This gear is the middle reduction in the wheel drive of a household floor robot. It runs loose on a fixed steel pin, 2 mm thick. Measure from the pin's axis, and from z = 0 at the motor's mounting face; sizes in mm.

- Driven by an acetal pinion: module 0.6, 12 teeth, profile shift +0.3, z = 6.6 to 12.2, at 18.6.
- Drives an acetal wheel: module 0.8, 44 teeth, shift -0.3, z = 2.6 to 7.6, at 22.4. Its hub, 10.6 across, rises to z = 9.0.
- The driving pinion carries a wheel of radius 11.4 at z = 3.0 to 6.6.
- Fixed bosses 4.6 across at z = 2.0 and 12.4 limit end play.
- Torque 0.05 N m in steady running, and 0.22 N m for moments when the robot's wheel stalls.
- Up to 320 rpm, lightly greased.
- Two per robot, 200,000 a year.

Stall torque on the small teeth governs this gear. The centres give 50 teeth of module 0.6 on the wheel and 12 of module 0.8 on the pinion.

At stall the pinion carries 220 / 4.8 = 46 N over a 5 mm face: 46 / (5 x 0.8 x 0.3) = 38 MPa. In steady running it is about 9 MPa. PA6 is tough under such knocks and pairs well with the acetal gears on both sides. Moist PA6 yields only a little higher, so a stall must stay brief.

The wheel sits at z = 8.2 to 12.0, above the output wheel's teeth, and its 15.4 mm radius clears that wheel's hub by 1.7 mm. The pinion runs from z = 2.2 up to the wheel's sunken web, where it is rooted. The web is 1.6 mm thick and the rim 1.5 mm, for even shrinkage. Nothing runs on the web, so the mould is gated there.

The model, in FreeCAD:

```python
"""Second gear."""

import math
import FreeCAD as App
import Part
from FreeCAD import Vector

THIN = 1.6  # gearboxes and inner pieces
STAGES = ((0.5, 12, 44), (0.6, 12, 50), (0.8, 12, 44))  # module, pinion, wheel: 56 to 1
SHIFT, BACKLASH = 0.3, 0.16  # in modules
GEAR_Z = (2.2, 12.2)
OUTER_ROW_Z = (8.2, 12)
PIN_D = 2


def polar(r, angle):
    return Vector(r * math.cos(math.radians(angle)), r * math.sin(math.radians(angle)), 0)


def disc(d):
    return Part.Face(Part.Wire(Part.makeCircle(d / 2)))


def teeth(module, count, shift):
    """A 20 degree involute spur gear. Pinions (shift > 0) have a tooth on the x axis, wheels a gap."""
    pitch, involute = module * count / 2, lambda a: math.tan(a) - a
    base, root, tip = pitch * math.cos(math.radians(20)), pitch + module * (shift - 1.25), pitch + module * (shift + 1)
    thickness = module * (math.pi / 2 + 2 * shift * math.tan(math.radians(20)) - BACKLASH / 2)
    half = lambda r: math.degrees(thickness / 2 / pitch + involute(math.radians(20)) - involute(math.acos(min(base / r, 1))))
    step, radii = 360 / count, (root, (max(root, base) + tip) / 2, tip)
    edges = []
    for k in range(count):
        at = step * (k + (shift < 0) / 2)
        edges += [
            Part.Arc(*[polar(r, at - half(r)) for r in radii]).toShape(),
            Part.LineSegment(polar(tip, at - half(tip)), polar(tip, at + half(tip))).toShape(),
            Part.Arc(*[polar(r, at + half(r)) for r in radii[::-1]]).toShape(),
            Part.LineSegment(polar(root, at + half(root)), polar(root, at + step - half(root))).toShape(),
        ]
    return Part.Face(Part.Wire(edges))


def straight(outline, start, end):
    """Extrudes an outline along z from start to end, without draft."""
    return outline.translated(Vector(0, 0, start)).extrude(Vector(0, 0, end - start))


def toothed_wheel(module, count, low, high, hub_d):
    """Rim and hub on a web 1.6 thick."""
    rim, deep = module * (count - 3.1) - 3, (high - low - THIN) / 2
    wheel = straight(teeth(module, count, -SHIFT), low, high)
    for start, end in ((low, low + deep), (high - deep, high)):
        wheel = wheel.cut(straight(disc(rim), start, end).cut(straight(disc(hub_d), start, end)))
    return wheel


gear = toothed_wheel(STAGES[1][0], STAGES[1][2], *OUTER_ROW_Z, 7)
gear = gear.fuse(straight(teeth(*STAGES[2][:2], SHIFT), GEAR_Z[0], 9.3))
gear = gear.fuse(straight(disc(4.4), OUTER_ROW_Z[1], GEAR_Z[1]))
gear = gear.cut(straight(disc(PIN_D + 0.1), *GEAR_Z))

result = gear.removeSplitter()
Part.show(result)
```
